- Idle link that keeps a gripper's finger parallel to the tool. While the finger grips, the link is pulled lengthwise with up to 570 N.
- It is also the stop for opening. The yoke that drives the fingers has a flat top, which must land on this link 7.5 mm below the pivot's centre.
- Datum: the fixed pivot, a 6 mm pin between cheeks 40.2 mm apart.
- Finger pin: 6 mm, 55 mm away, in a fork 26.2 mm wide inside. The fork's cheeks slant past the link within about 15 mm of that pin.
- Each pin has two dry bushes, 8 mm outside and 10 mm long.
- The driven link beside it comes within 11 mm of this link's centre line.
- Kettle steam; no lubrication.
- Yearly need: 1,000.

A link that is only pulled needs little depth. The web is 9 mm deep: at the narrow end 570 N / (9 × 26) mm² gives 2.4 MPa. It also leaves room for the driven link when the fingers close.

The bosses are 15 mm across, which leaves 3.5 mm of metal round each 8 mm bore. The same size makes the stop, since the boss's underside lies 7.5 mm below the pivot at any angle of the link. The yoke therefore always meets it at the same height.

Width matters more than depth, because it keeps the finger from twisting sideways. The link fills the cheeks at 40 mm and narrows to a 26 mm tongue 20 mm before the finger pin, clear of the fork. Large fillets join web and bosses.

It is milled from a 6061 block, its bores are reamed, and it is anodised for the steam.

The model, in build123d:

```python
"""Rocker."""

from build123d import *

LINK = 55
LINK_W = 40
CRANK_BOSS, LINK_BOSS, ROCKER_WEB, TONGUE_W, TONGUE_L = 18, 15, 9, 26, 20
BUSH_D = 8
LINK_FILLET = 5.2
UP = (Align.CENTER, Align.CENTER, Align.MIN)


def outline(corners, plane=Plane.XZ):
    """A closed sketch. A corner's third number is a radius or, if negative, a chamfer."""
    with BuildSketch(plane) as sketch:
        Polygon(*[c[:2] for c in corners], align=None)
        for x, y, size in (c for c in corners if len(c) == 3):
            corner = sketch.vertices().sort_by_distance((x, y, 0))[0]
            fillet(corner, size) if size > 0 else chamfer(corner, -size)
    return sketch.sketch


def plain(places, d, depth, **more):
    return [(p, dict(d=d, depth=depth, **more)) for p in places]


def reamed(places, d, depth):
    return plain(places, round(d - 0.2, 1), depth, ream=d)


def cutters(holes):
    """What drill, tap, reamer and countersink take out, below each hole's place."""
    tools, above = [], 0.15
    for place, h in holes:
        r = h.get("ream", h["d"]) / 2
        side = [(r, above)]
        if "tap" in h:
            side = [(h["tap"] / 2, above), (h["tap"] / 2, -h["tap_depth"]), (r, -h["tap_depth"])]
        if "countersink" in h:
            side = [(h["countersink"] / 2 + above, above), (r, r - h["countersink"] / 2)]
        if "counterbore" in h:
            side = [(h["counterbore"][0] / 2, above), (h["counterbore"][0] / 2, -h["counterbore"][1]), (r, -h["counterbore"][1])]
        with BuildPart() as tool:
            revolve(outline([(0, above), *side, (r, 0.6 * r - h["depth"]), (0, -h["depth"])]), Axis.Z)
        tools.append(place * tool.part.solid())
    return tools


def far_end(length):
    return Pos(0, 0, length) * Rot(180, 0, 0)


def rocker_outline():
    with BuildSketch() as sketch:
        Rectangle(LINK, ROCKER_WEB, align=(Align.MIN, Align.CENTER))
        with Locations((0, 0), (LINK, 0)):
            Circle(LINK_BOSS / 2)
        fillet(sketch.edges().filter_by(GeomType.LINE).vertices(), 2 * LINK_FILLET)
    return sketch.sketch


def link_holes():
    return reamed([Pos(x, 0, LINK_W / 2) for x in (0, LINK)], BUSH_D, LINK_W + 3.5)


profile = rocker_outline()

with BuildPart() as part:
    extrude(profile, LINK_W / 2, both=True)
    with Locations((LINK, 0)), Locations(Pos(0, 0, TONGUE_W / 2), far_end(-TONGUE_W / 2)):
        Box(2 * TONGUE_L, 2 * CRANK_BOSS, LINK_W, align=UP, mode=Mode.SUBTRACT)
    add(cutters(link_holes()), mode=Mode.SUBTRACT)

result = part.part
```
